- Closes one end of an air valve's body and forms the cylinder for its return piston.
- Datum: the spool bore's axis at the body's end face; x points outward. The face runs from y −14 to 18 mm and is 17.7 mm wide; the plate may not overhang it.
- Piston: 9 mm lip seal; its back face moves from x 4.8 to 8.8 mm. Its front must breathe to the open air.
- Supply air at up to 7 bar arrives through a 2.3 mm hole at y −10, z −0.25 and must always reach the piston's back.
- A 1 mm rubber cord in the body's face seals round that hole. It also runs round the bore at a radius of 7.5 mm, and stands 0.2 mm proud until the plate presses it down.
- M3 threads in the body at (y, z) = (−10.5, 6.1) and (12, −6.1); only 3.9 mm deep at the second.
- Any drilling open to the outside must be closed for life; 2.5 mm steel balls are stocked.
- 200,000 a year.

The plate is a moulded cylinder with its air passage built in. The 9 mm bore is 9 mm deep, so the piston stops 0.2 mm short of the floor. Its mouth flares to lead the seal in.

Air goes straight in through a moulded 2.3 mm hole, then across through a drilled 1.5 mm hole at x 8.8, which breaks into the bore at its floor. The drilling's mouth takes a 2.5 mm ball pressed into a 2.48 mm seat, and a hot punch closes the rim over it.

At 11.5 mm thick, the floor keeps at least 1.65 mm where the drilling and the label field overlap. Seven bar on 9 mm then makes under 5 MPa, modest for PBT-GF30.

Screw heads sink 2.8 mm, so an M3 × 12 reaches 3.3 mm into the body and stays clear of the 3.9 mm limit. A notch 0.6 mm deep vents the piston's front. Blind pockets keep the walls even, so the bore shrinks evenly.

The part in FreeCAD (millimetres):

```python
"""End plate."""

import FreeCAD as App
import Part
from FreeCAD import Vector
from math import radians, tan

DRAFT = 0.5
PLATE_T = 17.7
FRONT = -14
BACK = 18
STROKE = 4
PASSAGE_Y = -10
PASSAGE_D = 2.3
PLATE_SCREWS = [(-10.5, 6.1), (12, -6.1)]  # y, z on the end plate
PISTON_L = 4.6
RETURN_BORE = 9
END_L = 11.5
SCREW_WELL = 2.8
BALL_X, BALL_D = 8.8, 2.5
BREATHER = (0.6, 1.4)
X = Vector(1, 0, 0)
Y = Vector(0, 1, 0)
Z = Vector(0, 0, 1)


def turned(profile, start=Vector(0, 0, 0), way=X):
    """An outline of (x, radius) revolved about x, then set at start with x along way."""
    points = [Vector(x, r, 0) for x, r in profile]
    solid = Part.Face(Part.makePolygon(points + points[:1])).revolve(Vector(0, 0, 0), X, 360)
    solid.Placement = App.Placement(start, App.Rotation(X, way))
    return solid


def pin(start, way, d, length, angle=DRAFT):
    """A rod that narrows along its way."""
    return Part.makeCone(d / 2, d / 2 - length * tan(radians(angle)), length, start, way)


def rounded_rectangle(width, height, radius, z):
    x, y = width / 2 - radius, height / 2 - radius
    corners = [(x, y, 0), (-x, y, 90), (-x, -y, 180), (x, -y, 270)]
    arcs = [Part.makeCircle(radius, Vector(cx, cy, z), Z, a, a + 90) for cx, cy, a in corners]
    edges = []
    for i, arc in enumerate(arcs):
        edges += [Part.makeLine(arcs[i - 1].Vertexes[-1].Point, arc.Vertexes[0].Point), arc]
    return Part.Wire(edges)


def pocket(start, way, width, height, depth, radius=0.6, angle=DRAFT):
    """A drafted prism with round corners; width lies along x, or along y if x is its way."""
    inset = depth * tan(radians(angle))
    solid = Part.makeLoft([rounded_rectangle(width, height, radius, 0),
                           rounded_rectangle(width - 2 * inset, height - 2 * inset, radius - inset, depth)], True, True)
    across = Y if way.x else X
    solid.Placement = App.Placement(start, App.Rotation(across, way.cross(across), way, "ZXY"))
    return solid


def end_edges(solid, start, way, depth):
    """The edges around the far end of a pocket."""
    return [e for e in solid.Edges if (e.CenterOfMass - start).dot(way) > depth - 0.01]


def coring(start, way, width, height, depth, radius=0.8, angle=DRAFT):
    """A pocket with a rounded floor."""
    solid = pocket(start, way, width, height, depth, radius, angle)
    return solid.makeFillet(0.5, end_edges(solid, start, way, depth))


def drilled(holes):
    """What drills take away."""
    cuts = []
    for at, way, d, depth in holes:
        r = d / 2
        cuts.append(turned([(0, 0), (0, r), (depth, r), (depth + 0.6 * r, 0)], at, way))
    return cuts


def plate(length, front, bore, depth):
    """The outline, the piston's bore, two sunk screw holes, the largest pocket and the breather."""
    start = Vector(0, (front + BACK) / 2, 0)
    body = pocket(start, X, BACK - front, PLATE_T, length)
    body = body.makeChamfer(0.25, end_edges(body, start, X, length))
    body = body.cut(turned([(0, 0), (0, bore / 2 + 0.48), (1.3, bore / 2 + 0.07), (depth, bore / 2), (depth, 0)]))
    for y, z in PLATE_SCREWS:
        body = body.cut(pin(Vector(length, y, z), -X, 3.5, length))
        body = body.cut(pin(Vector(length, y, z), -X, 6.1, SCREW_WELL, 1))
        body = body.cut(pocket(Vector(length, y, 1.35 * z), -X, 4.6, 3.5, SCREW_WELL, angle=1))
    body = body.cut(coring(Vector(0, 12.6, 2.2), X, 7.8, 10, length - 2))  # coring
    # breather
    return body.cut(Part.makeBox(2 * BREATHER[0], BACK, BREATHER[1], Vector(-BREATHER[0], 0, -BREATHER[1] / 2)))


def end_moulding():
    body = plate(END_L, FRONT, RETURN_BORE, PISTON_L + STROKE + 0.4)
    body = body.cut(pin(Vector(0, PASSAGE_Y, 0), X, PASSAGE_D, END_L - 1.8))
    body = body.cut(coring(Vector(0, -10, -5.6), X, 5.2, 3.8, END_L - 2))  # coring
    for y, z in ((6.9, -6.3), (6.6, 6.6), (-6.6, 6.6)):
        body = body.cut(pin(Vector(0, y, z), X, 2.2, 7.5))
    return body.cut(Part.makeBox(0.6, 4, 10, Vector(END_L - 0.3, -5.6, -5)))  # label field


SEAT = Vector(BALL_X, FRONT, 0)
END_PLATE_HOLES = [(SEAT, Y, BALL_D - 0.02, 2.4),  # the ball's seat
                   (SEAT, Y, 1.5, 11)]  # pilot passage to the return piston
staked = True

part = end_moulding()
for cutter in drilled(END_PLATE_HOLES):
    part = part.cut(cutter)
if staked:  # a hot punch sinks the rim and closes it over the ball
    part = part.fuse(turned([(0.2, 0.9), (0.2, BALL_D / 2), (0.9, BALL_D / 2), (0.6, 1.1), (0.35, 0.9)], SEAT, Y))
    part = part.cut(Part.makeCylinder(3.3 / 2, 0.2, SEAT, Y))

result = part.removeSplitter()
Part.show(result)
```
